This piece joins the output of a robot's first reducer to the casting that turns on it. Heights are from the reducer's output face, angles from straight ahead.

Requirements:
- Reducer output: Ø87.96 pilot, 3 mm proud of a Ø115 housing; twelve M5 threads on Ø72, the first at 15°; Ø4 dowel hole at radius 36, 0°.
- Casting above: seat at height 10 in a Ø168 bore; eight M5 threads on Ø158 from 0°, reached only from below; Ø4 dowel hole at radius 79, 22.5°.
- A cable tube of Ø34 passes through the middle. Its flange stands on top, with three M3 on Ø48 from 0°.
- Both dowels must be pressed in here, since pressing would harm the reducer's bearing.
- Load: 265 N m of torque and 520 N m of tilt, both ways.
- Quantity: 300 a year.

Everything here is round and concentric, so it is a turned disc of 6061-T6 with drilled holes. The pilot recess and the outer rim are cut in the same chucking. That keeps the casting above true to the reducer.

The disc is 10 mm thick over the output face, set by the seat above. Its rim hangs 2 mm lower and forms the Ø88 recess, which slides over the pilot with 0.04 mm of play, still 1 mm clear of the reducer's fixed housing. The outside is 0.12 mm smaller than the Ø168 bore, so it slips in.

The inner screws go in from above and the outer ones from below, because that is how each ring can be reached. At peak torque the inner ring carries 265 / 0.036 / 12 = 613 N a screw, which friction between the clamped faces takes. Both dowel holes are 0.02 mm under size for the press. The tube's M3 threads go right through, and the middle hole is Ø34.2.

CAD program (CadQuery, mm):

```python
"""Turntable."""

import math
import cadquery as cq

LEAD_IN = 0.5
WIDE_PLAY = 0.12
PRESS = 0.02
M5_CLEAR = 5.5
OUT_D, OUT_PCD, OUT_COUNT = 88, 72, 12
PILOT = 2  # depth of the recess that centres a piece on a reducer
CLOCK_DOWEL = (4, 8)
TUBE = (34, 48)  # outside, bolt circle
TURNTABLE_D, TURNTABLE_THICK, TURNTABLE_PCD = 168, 10, 158


def recess(diameter, z, toward):
    """Corners of a pilot recess whose floor lies at z, from the floor out to its mouth."""
    return [(diameter / 2, z), (diameter / 2, z + toward * (PILOT - LEAD_IN)), (diameter / 2 + LEAD_IN, z + toward * PILOT)]


def rim(diameter, z0, z1):
    """Corners of an outer face with both edges broken."""
    return [(diameter / 2 - LEAD_IN, z0), (diameter / 2, z0 + LEAD_IN), (diameter / 2, z1 - LEAD_IN), (diameter / 2 - LEAD_IN, z1)]


TURNTABLE_PROFILE = [(TUBE[0] / 2 + 0.1, 0), *recess(OUT_D, 0, -1), *rim(TURNTABLE_D - WIDE_PLAY, -PILOT, TURNTABLE_THICK), (TUBE[0] / 2 + 0.1, TURNTABLE_THICK)]

dowel_d = CLOCK_DOWEL[0] - PRESS
dowel_depth = CLOCK_DOWEL[1] / 2 + 0.5
core = round(dowel_d - 0.2, 1) / 2

table = cq.Workplane("XZ").polyline(TURNTABLE_PROFILE).close().revolve(360, (0, 0, 0), (0, 1, 0))

# output screws
table = (
    table.faces(">Z").workplane(origin=(0, 0, 0))
    .polarArray(OUT_PCD / 2, 180 / OUT_COUNT, 360, OUT_COUNT)
    .hole(M5_CLEAR)
)

# shoulder screws
table = (
    table.faces(">Z").workplane(origin=(0, 0, 0))
    .polarArray(TURNTABLE_PCD / 2, 0, 360, 8)
    .hole(M5_CLEAR)
)

# output dowel hole
table = (
    table.faces(">Z").workplane(origin=(0, 0, 0))
    .pushPoints([(OUT_PCD / 2, 0)])
    .hole(dowel_d)
)

# tube threads
table = (
    table.faces(">Z").workplane(origin=(0, 0, 0))
    .polarArray(TUBE[1] / 2, 0, 360, 3)
    .hole(3)
)

# blind dowel hole, reamed above the drilled core
turn = math.radians(22.5)
dowel_hole = (
    cq.Workplane("XZ")
    .polyline([
        (0, 0.5),
        (dowel_d / 2, 0.5),
        (dowel_d / 2, -dowel_depth),
        (core, -dowel_depth),
        (core, -dowel_depth - 1),
        (0, -dowel_depth - 1 - 0.6 * core),
    ])
    .close()
    .revolve(360, (0, 0, 0), (0, 1, 0))
    .translate((TURNTABLE_PCD / 2 * math.cos(turn), TURNTABLE_PCD / 2 * math.sin(turn), TURNTABLE_THICK))
)

result = table.cut(dowel_hole)
```
